Behind the springs of a robot's balancer, the housing has a 90 mm opening through which a fitter reaches the rod's nut. This part closes it, to keep hands away from the moving rod. The housing's rear face is machined flat, about 160 mm across, with four M6 threads on a 124 mm circle at 45 degrees to the vertical. On the same circle, at left and right, are two M12 threads for jack screws that hold the springs back while the rod is pinned, and these must be usable with this part in place. No load acts on it; 3,000 are made a year.

With no load and a flat face to lie on, this can be a plain disc: 3 mm DC01 sheet, laser-cut and powder coated, with nothing to fold.

Its diameter is 150 mm. That leaves 13 mm from the centre of each screw hole to the edge, and stays inside the 160 mm face, so no rim stands out.

Four 6.6 mm holes take the M6 screws. Two holes of 13.5 mm lie over the M12 threads, so the jack screws go in and out with the cover on. That matters because the balancer is closed and covered on the bench, and pinned to the arm afterwards. The disc guards but doesn't seal, as the jack threads stay open in service.

The part in build123d (millimetres):

```python
"""Balancer cover. It lies on the housing's rear face with z = 0, and x points up, so the jack screws' holes on the y axis are at left and right."""

import math
from typing import NamedTuple
from build123d import *

ADD = Mode.ADD
CUT = Mode.SUBTRACT


def point(axis, level, u=0, v=0):
    return Vector({"X": (level, u, v), "Y": (u, level, v), "Z": (u, v, level)}[axis[-1]])


def sign(side):
    return -1 if side[0] == "-" else 1


def way(side):
    return point(side, sign(side))


def polar(radius, angle, centre=(0, 0)):
    return centre[0] + radius * math.cos(math.radians(angle)), centre[1] + radius * math.sin(math.radians(angle))


def along(side, level, centre=(0, 0), spin=0):
    """The place of a round piece whose z looks to that side."""
    return Plane(point(side, level, *centre), point(side, 0, *polar(1, spin)), way(side)).location


def ring(count, circle, start=0, centre=(0, 0)):
    return [polar(circle / 2, start + 360 * k / count, centre) for k in range(count)]


PITCH = {3: 0.5, 4: 0.7, 5: 0.8, 6: 1, 8: 1.25, 10: 1.5, 12: 1.75, 16: 2, 20: 2.5, 33: 2}
CLEAR = {3: 3.4, 4: 4.5, 5: 5.5, 6: 6.6, 8: 9, 10: 11, 12: 13.5, 16: 17.5, 20: 24}
STOCK = 3  # machining stock on cast faces


class Holes(NamedTuple):
    """Drilled holes. With tap, d is the thread and tap its length; with spot, a spot face of that size reaches down to level from sunk above it; turn swings them about z."""

    name: str
    side: str
    level: float
    spots: list
    d: float
    depth: float
    tap: float = 0
    spot: float = 0
    sunk: float = STOCK
    turn: float = 0

    @property
    def places(self):
        return [Rot(0, 0, self.turn) * along(self.side, self.level, spot) for spot in self.spots]

    @property
    def drill(self):
        return self.d - PITCH[self.d] if self.tap else self.d

    @property
    def threads(self):
        ends = [(point(self.side, self.level, *s), point(self.side, self.level - sign(self.side) * self.tap, *s)) for s in self.spots]
        return [{"male": False, "d": self.d, "pitch": PITCH[self.d], "from": a, "to": b} for a, b in ends]


class Plate(NamedTuple):
    """Flat sheet on z = 0 with holes (d, spots) and windows (corners)."""

    thick: float
    corners: list
    holes: list = ()
    windows: list = ()


CAN_BACK = -241
CAN_COVER_SPOTS = ring(4, 124, 45)
JACK_TAPS = Holes("jack screws", "-Z", CAN_BACK, ring(2, 124, 90), 12, 28, 25)  # two screws push the spring seat on while the rod is pinned
CAN_COVER = Plate(3, [(0, 0, 75)], [(CLEAR[6], CAN_COVER_SPOTS), (CLEAR[12], JACK_TAPS.spots)])


def outline(corners):
    """A sketch through corners (u, v) or (u, v, radius); one corner alone is a circle."""
    with BuildSketch(mode=Mode.PRIVATE) as sketch:
        if len(corners) == 1:
            with Locations(corners[0][:2]):
                Circle(corners[0][2])
        else:
            turn = sum(a[0] * b[1] - a[1] * b[0] for a, b in zip(corners, [*corners[1:], corners[0]]))
            Polygon(*[c[:2] for c in corners][:: 1 if turn > 0 else -1], align=None)
            for u, v, radius in (c for c in corners if len(c) > 2 and c[2]):
                fillet(sketch.vertices().sort_by_distance((u, v, 0))[0], radius)
    return sketch.sketch


def spin(corners, axis="Z", centre=(0, 0), mode=ADD):
    """Revolves corners (radius, level) about an axis."""
    with BuildPart(mode=Mode.PRIVATE) as body:
        revolve(Plane.XZ * outline(corners), Axis.Z)
    add(along("+" + axis[-1], 0, centre) * body.part, mode=mode)


def drill(*patterns):
    for holes in patterns:
        r, mouth = holes.drill / 2, holes.sunk if holes.spot else 1
        corners = [(0, -holes.depth - (0.36 * r if holes.drill <= 25 else 0)), (r, -holes.depth)]
        if holes.tap:
            corners += [(r, -holes.tap), (holes.d / 2, -holes.tap)]
        corners += [(holes.d / 2, 0), (holes.spot / 2, 0), (holes.spot / 2, mouth)] if holes.spot else [(holes.d / 2, mouth)]
        with BuildPart(mode=Mode.PRIVATE) as bit:
            spin([*corners, (0, mouth)])
        with Locations(*holes.places):
            add(bit.part, mode=CUT)


def flat_face(sheet):
    with BuildSketch(mode=Mode.PRIVATE) as face:
        add(outline(sheet.corners))
        for d, spots in sheet.holes:
            with Locations(*spots):
                Circle(d / 2, mode=CUT)
        for window in sheet.windows:
            add(outline(window), mode=CUT)
    return face.sketch


def plate(sheet, *holes):
    with BuildPart() as piece:
        extrude(flat_face(sheet), sheet.thick)
        drill(*holes)
    return piece.part


result = plate(CAN_COVER)
```
